A cross member in a robot's column, to which one tray's two supports are bolted. y is from its middle, z from its own mid height; its rear face is the datum for depth.

- Between two uprights whose inner faces are 248 mm apart. Their M5 bolts come from outside at z ±12, 14.7 mm behind the rear face.
- Tray supports on the rear face: M5 at y ±58 and ±92, z 16; heels press at z -28.
- Around each support a foam seal needs flat backing from z -35 to 35.
- A plastic liner is screwed on with M4 at y ±51 and ±99, z -11.
- A display's back lies 5.5 mm ahead of the rear face.
- A camera lead leaves a plug at y 0, z 12, and turns up.
- Worst load: 98 N on one support, 247 mm behind the rear face.

Yearly need: 8,000, for use indoors.

Only 5.5 mm is free ahead of the rear face, so the member is a flat plate with its ends folded back. S235 at 4.76 mm leaves 0.7 mm to the display. It is laser cut, bent and zinc plated.

The height of 72 mm backs the whole seal. The support twists the plate by 98 x 0.247 = 24 N m. If the near upright takes it all, the shear stress is 3 x 24,200/(72 x 4.76²) = 45 MPa.

The end flanges lie against the uprights and carry the M5 threads in their own thickness, so nobody has to hold a nut behind the display. The two bolts, 24 mm apart, take the twist with about 1 kN each. The supports' and the liner's threads are tapped in the plate as well.

A slot 18 mm wide and 30 mm deep, open at the top, lets the camera's lead turn up within the plate's thickness.

The part in CadQuery (millimetres):

```python
"""Tray beam. Its rear face lies at x = -149, and x points to the rear."""

import cadquery as cq

TRAY_Z = (525, 784)
SUPPORT_Y = 75
SUPPORT_EAR = 17
SUPPORT_BOLT = -24
SEAT_X = -149
T = 4.76
BEND_R = 5
LINER_SCREWS = [(s * (SUPPORT_Y + u * 24), z - 51) for z in TRAY_Z for s in (-1, 1) for u in (1, -1)]  # each side of a support, to squeeze its gasket
BEAM_X = SEAT_X - T
UPRIGHT_X = -134.3
UPRIGHT_IN = 124
TRAY_BEAM_H = 72
BEAM_PITCH = 24
TRAY_BEAMS = [z - 40 for z in TRAY_Z]


def beam_bolts(beams):
    return [z + u * BEAM_PITCH / 2 for z in beams for u in (-1, 1)]


def beam(height, holes, notch=0.0):
    """A cross member about z = 0, folded back between the uprights. holes: y, z, diameter."""
    depth = UPRIGHT_X + 9 - BEAM_X
    inside = (
        cq.Workplane("XY", origin=(BEAM_X + T, 0, 0))
        .box(depth, 2 * (UPRIGHT_IN - T), height + 2, centered=(False, True, True))
        .edges("|Z and <X").fillet(BEND_R)
    )
    member = (
        cq.Workplane("XY", origin=(BEAM_X, 0, 0))
        .box(depth, 2 * UPRIGHT_IN, height, centered=(False, True, True))
        .edges("|Z and <X").fillet(BEND_R + T)
        .cut(inside)
        .edges("|Y and >X").fillet(3)
    )
    web = cq.Workplane("YZ", origin=(BEAM_X, 0, 0))
    if notch:  # for the lead of a tray's camera
        member = member.cut(web.center(0, height / 2).slot2D(notch, 18, 90).extrude(T))
    for y, z, d in holes:
        member = member.cut(web.pushPoints([(-y, z), (y, z)]).circle(d / 2).extrude(T))
    bolts = (
        cq.Workplane("XZ")
        .pushPoints([(UPRIGHT_X, z) for z in beam_bolts([0])])
        .circle(5 / 2)
        .extrude(UPRIGHT_IN + 1, both=True)
    )
    return member.cut(bolts)


up = TRAY_Z[0] - TRAY_BEAMS[0]

result = beam(TRAY_BEAM_H, [(SUPPORT_Y - SUPPORT_EAR, up + SUPPORT_BOLT, 5), (SUPPORT_Y + SUPPORT_EAR, up + SUPPORT_BOLT, 5),
                          *((y, z - TRAY_BEAMS[0], 4) for y, z in LINER_SCREWS[2:4])], notch=60)
```
